This upright carries a crank drive and a second gear motor on an outdoor track cart; the datum is the crank's axis, and ten are needed a year. The crank's bearing housing has a 34 mm spigot, a 54 mm flange and four M4 screws on a 44 mm circle; the 36 mm motor sits 30 mm forward and 56 mm down, with M4 threads on a 32.6 mm square turned 7° nose-down; M8 × 1 sensors look at the crank on a 52 mm radius, at 0° and 150° from forward. The base plate lies 97.2 mm below, with M5 screws 14, 62 and 110 mm forward, a hand grip's M6 stud points forward from 54 mm behind and 55 mm above, a sheet guard of 71 mm radius is joined to the front face for good, and a crank jammed at mid-stroke pulls with 288 N at 52 mm radius.

Everything here bolts to a flat face or an edge, so a plate does the job. I laser-cut it from 9.53 mm 5052, which welds well to the sheet guard. That thickness also takes M5 threads in the bottom edge, with 2.3 mm on each side, and the grip's M6 in an ear.

The outline follows the guard's 71 mm radius round the crank and widens to a 122 mm foot. A crank jammed at mid-stroke gives 288 × 0.149 = 43 N·m there, or about 450 N between the outer screws, 96 mm apart.

Three pockets, 7 mm deep from the back, save mass and leave a 2.5 mm web. Two are curved, between 31 and 63 mm radius, so the bearing flange keeps its full seat and 8 mm of rim stays under the guard. They end about 10 mm short of the sensor threads. The third lies in the foot, ahead of the motor.

The part in FreeCAD (millimetres):

```python
"""Head upright, laid on its back: the crank's axis is at X0 Y0, X points forward, Y up, and the back face lies at Z0."""

import math
import FreeCAD as App
import Part
from FreeCAD import Vector

UP = Vector(0, 0, 1)
DOWN = Vector(0, 0, -1)
FRONT = Vector(1, 0, 0)
FAR = Vector(0, 1, 0)
PLATE = 3.04
BASE_T = 4.76
SLAB = 9.53
PITCH = {3: 0.5, 4: 0.7, 5: 0.8, 6: 1, 8: 1.25, 10: 1.5, 12: 1.75}
CLEAR = {3: 3.4, 4: 4.5, 5: 5.5, 6: 6.6, 8: 9, 10: 10.5}
SHIM_T = 1.5
RIM_Z = 137.5
DECK_UNDER = RIM_Z + SHIM_T
DECK_Z = DECK_UNDER + PLATE
HOUSING_SPIGOT = 34
HOUSING_PCD = 44
FOOT_H = 19
BASE_Z = DECK_Z + FOOT_H + BASE_T
DISC_Z = 263
DISC_R = 71
UPRIGHT_APEX = 54
UPRIGHT_NOSE = (124, -41)
UPRIGHT_HEEL = 2
UPRIGHT_SCREW_X = (14, 62, 110)
UPRIGHT_ARCS, UPRIGHT_POCKET_AT, UPRIGHT_POCKET, UPRIGHT_POCKET_DEPTH = [(47, 32, 35, 115), (47, 32, 185, 255)], (84, -50), (56, 52), 7
GRIP_AT = (-54, 55)
CRANK_R = 52
CRANK_ENDS = (0, 150)
SPOOL_MOTOR_AT = (30, -56)
SPOOL_MOTOR_DIP = 7
SPOOL_MOTOR_D = 36
SPOOL_MOTOR_PITCH = 32.6


def polar(r, angle):
    return r * math.cos(math.radians(angle)), r * math.sin(math.radians(angle))


def circle_of(pcd, count, first=45):
    return [polar(pcd / 2, first + k * 360 / count) for k in range(count)]


def half_section(points):
    """A closed outline of (radius, z), to revolve about Z."""
    corners = [Vector(r, 0, z) for r, z in points]
    return Part.Face(Part.makePolygon(corners + corners[:1]))


def bore(spot, into, d, depth, blind=False, pitch=0):
    """The solid that a hole takes away; blind ones end in the drill's point."""
    r, core = d / 2, round(d - pitch, 1) / 2
    if blind:
        drilled = depth + 2.5 * pitch  # full-diameter depth of the drill
        end = [(r, -depth), (core, -depth), (core, -drilled), (0, -drilled - 0.6 * core)]
    else:
        end = [(r, -depth - 0.2), (0, -depth - 0.2)]
    hole = half_section([(0, 0.2), (r, 0.2), *end]).revolve(Vector(0, 0, 0), UP, 360)
    hole.Placement = App.Placement(Vector(*spot), App.Rotation(UP, -into))
    return hole


def clear(size, spot, into, depth):
    return bore(spot, into, CLEAR[size], depth)


def tapped(size, spot, into, depth, blind=True, pitch=0):
    return bore(spot, into, size, depth, blind, pitch or PITCH[size])


def edges_near(shape, spots):
    """The upright edges that stand at the given (x, y) spots."""
    return [e for e in shape.Edges
            if e.BoundBox.ZLength > 1
            and any(math.hypot(e.CenterOfMass.x - x, e.CenterOfMass.y - y) < 0.01 for x, y in spots)]


def rounded_box(centre, width, height, radius, depth):
    x, y = centre[0] - width / 2, centre[1] - height / 2
    box = Part.makeBox(width, height, depth, Vector(x, y, 0))
    corners = [(x, y), (x + width, y), (x, y + height), (x + width, y + height)]
    return box.makeFillet(radius, edges_near(box, corners))


SPOOL_MOTOR_HOLES = circle_of(SPOOL_MOTOR_PITCH * math.sqrt(2), 4, 45 - SPOOL_MOTOR_DIP)
UPRIGHT_FOOT = BASE_Z - DISC_Z
UPRIGHT_HOLES = [*[clear(4, (x, y, SLAB), DOWN, SLAB) for x, y in circle_of(HOUSING_PCD, 4)],
                 *[clear(4, (SPOOL_MOTOR_AT[0] + x, SPOOL_MOTOR_AT[1] + y, SLAB), DOWN, SLAB) for x, y in SPOOL_MOTOR_HOLES],
                 *[tapped(8, (*polar(CRANK_R, a), SLAB), DOWN, SLAB, False, 1) for a in CRANK_ENDS],
                 *[tapped(5, (x, UPRIGHT_FOOT, SLAB / 2), FAR, 13) for x in UPRIGHT_SCREW_X], tapped(6, (*GRIP_AT, SLAB / 2), FRONT, 14)]


def curved_pocket(r, width, start, end):
    """A slot along an arc about the crank's axis, with round ends."""
    half = width / 2
    middle = (start + end) / 2

    def spot(radius, angle):
        return Vector(*polar(radius, angle), 0)

    outer = Part.Arc(spot(r + half, start), spot(r + half, middle), spot(r + half, end))
    end_cap = Part.Arc(spot(r + half, end), spot(r, end) + spot(half, end + 90), spot(r - half, end))
    inner = Part.Arc(spot(r - half, end), spot(r - half, middle), spot(r - half, start))
    start_cap = Part.Arc(spot(r - half, start), spot(r, start) + spot(half, start - 90), spot(r + half, start))
    outline = Part.Wire([c.toShape() for c in (outer, end_cap, inner, start_cap)])
    return Part.Face(outline).extrude(UP * UPRIGHT_POCKET_DEPTH)


# The disc's rim runs from the top round the back to the heel
side = [Vector(UPRIGHT_HEEL, -math.sqrt(DISC_R ** 2 - UPRIGHT_HEEL ** 2), 0),
        Vector(UPRIGHT_HEEL, UPRIGHT_FOOT, 0),
        Vector(UPRIGHT_NOSE[0], UPRIGHT_FOOT, 0),
        Vector(*UPRIGHT_NOSE, 0),
        Vector(UPRIGHT_APEX, DISC_R, 0),
        Vector(0, DISC_R, 0)]
rim = Part.Arc(side[-1], Vector(-DISC_R, 0, 0), side[0]).toShape()
upright = Part.Face(Part.Wire(Part.makePolygon(side).Edges + [rim])).extrude(UP * SLAB)
upright = upright.makeFillet(6, edges_near(upright, [UPRIGHT_NOSE, (UPRIGHT_APEX, DISC_R)]))

grip = rounded_box((GRIP_AT[0] / 2, GRIP_AT[1]), -GRIP_AT[0], 18, 2, SLAB)
upright = upright.fuse(grip).removeSplitter()

upright = upright.cut(Part.makeCylinder(HOUSING_SPIGOT / 2, SLAB + 2, Vector(0, 0, -1)))
upright = upright.cut(Part.makeCylinder((SPOOL_MOTOR_D + 0.5) / 2, SLAB + 2, Vector(*SPOOL_MOTOR_AT, -1)))

upright = upright.cut(rounded_box(UPRIGHT_POCKET_AT, *UPRIGHT_POCKET, 14, UPRIGHT_POCKET_DEPTH))
for arc in UPRIGHT_ARCS:
    upright = upright.cut(curved_pocket(*arc))
for hole in UPRIGHT_HOLES:
    upright = upright.cut(hole)

result = upright
Part.show(result)
```
